A servo motor drives a worm gearbox, and this part joins the two, lines them up and closes the grease room. Measured forward from the motor's face: the motor has a 40 mm square face, a 30 mm pilot 2.5 high and two M4 screws on a 46 mm circle at 45° that run on into the housing; the housing's flat face lies at 6 mm, with a 30 mm bore 10 deep that opens into a 26 mm room, a paper ring of 37 mm outside in a shallow recess, and an M3 screw from each side at 10 mm. The 22 mm worm is inserted through the part and turns in it at 3000 rpm, with a grease collar of the same diameter from 3.5 to 7.5 mm; thrust reaches 240 N both ways, some 30 W of motor heat must pass to the housing, and 1,000 are needed a year.

The part has to centre two things on one axis and conduct heat, so it is 6061 aluminium, with spigot and recess turned and the plate then milled square.

- The plate is 42 mm square and 6 thick. It reaches past the paper ring, so it bears on the housing metal to metal and carries the heat. Its corners are bevelled by 4.3 mm, which leaves about 1.4 mm outside the screw holes.
- The spigot is 29.99 mm for the 30 mm bore and 9 long. A 25 mm nose goes on for 1 mm.
- The recess for the pilot is 3 mm deep against a pilot of 2.5, so the faces meet and not the pilot's end.
- The bore is 22.4 mm. The worm passes through it, and the collar runs 0.2 mm from the wall, close enough to hold grease back without a rubbing seal.
- The 3.8 mm spigot wall is tapped M3 right through on both sides, 10 mm from the motor's face.

CAD program (CadQuery, mm):

```python
"""Adapter. The motor's face lies at z = 0, and forward, toward the housing, is -z."""

import math
import cadquery as cq

CLOSE_SLIP = 0.01
EDGE, LEAD_IN = 0.3, 0.5
CLEARANCE = {2.5: 2.9, 3: 3.4, 4: 4.5}
HOUSING_W = 50
HALF = HOUSING_W / 2
SOCKET_D = 30
CROSS_D = 3
CROSS_BACK = 4
MODULE = 1.5
WORM_PITCH_D = 19
WORM_D = WORM_PITCH_D + 2 * MODULE
ADAPTER_W, ADAPTER_T, ADAPTER_CORNER = 42, 6, 4.3
FACE = HALF + ADAPTER_T  # motor's face to the output axis
ADAPTER_SPIGOT_L, NOSE_D, NOSE_L, RECESS = 9, 25, 1, 3
ADAPTER_BORE = WORM_D + 0.4  # passes over the worm
CROSS_S = HALF - CROSS_BACK - FACE
PILOT_D = 30
BOLT_PCD = 46
BOLT_D = 4
BOLT = BOLT_PCD / 2 / math.sqrt(2)
BOLTS = ((BOLT, BOLT), (-BOLT, -BOLT))

# Plate
adapter = (
    cq.Workplane("XY")
    .rect(ADAPTER_W, ADAPTER_W)
    .extrude(-ADAPTER_T)
    .edges("|Z")
    .chamfer(ADAPTER_CORNER)
    .faces(">Z")
    .edges()
    .chamfer(EDGE)
)

# Spigot and nose
adapter = (
    adapter.faces("<Z")
    .workplane()
    .circle((SOCKET_D - CLOSE_SLIP) / 2)
    .extrude(ADAPTER_SPIGOT_L)
    .faces("<Z")
    .edges()
    .chamfer(LEAD_IN)
    .faces("<Z")
    .workplane()
    .circle(NOSE_D / 2)
    .extrude(NOSE_L)
)

# Bore, and the recess for the motor's pilot
adapter = (
    adapter.faces("<Z")
    .workplane()
    .hole(ADAPTER_BORE)
    .faces("<Z")
    .edges()
    .chamfer(EDGE)
    .faces(">Z")
    .workplane()
    .hole(PILOT_D, RECESS)
    .faces(">Z")
    .edges("%CIRCLE")
    .chamfer(LEAD_IN)
)

# Bolt holes, and the cross holes through both walls of the spigot
adapter = adapter.faces(">Z").workplane(origin=(0, 0, 0)).pushPoints(BOLTS).hole(CLEARANCE[BOLT_D])
cross = cq.Workplane("YZ", origin=(0, 0, CROSS_S)).circle(CROSS_D / 2).extrude(SOCKET_D / 2, both=True)

result = adapter.cut(cross)
```
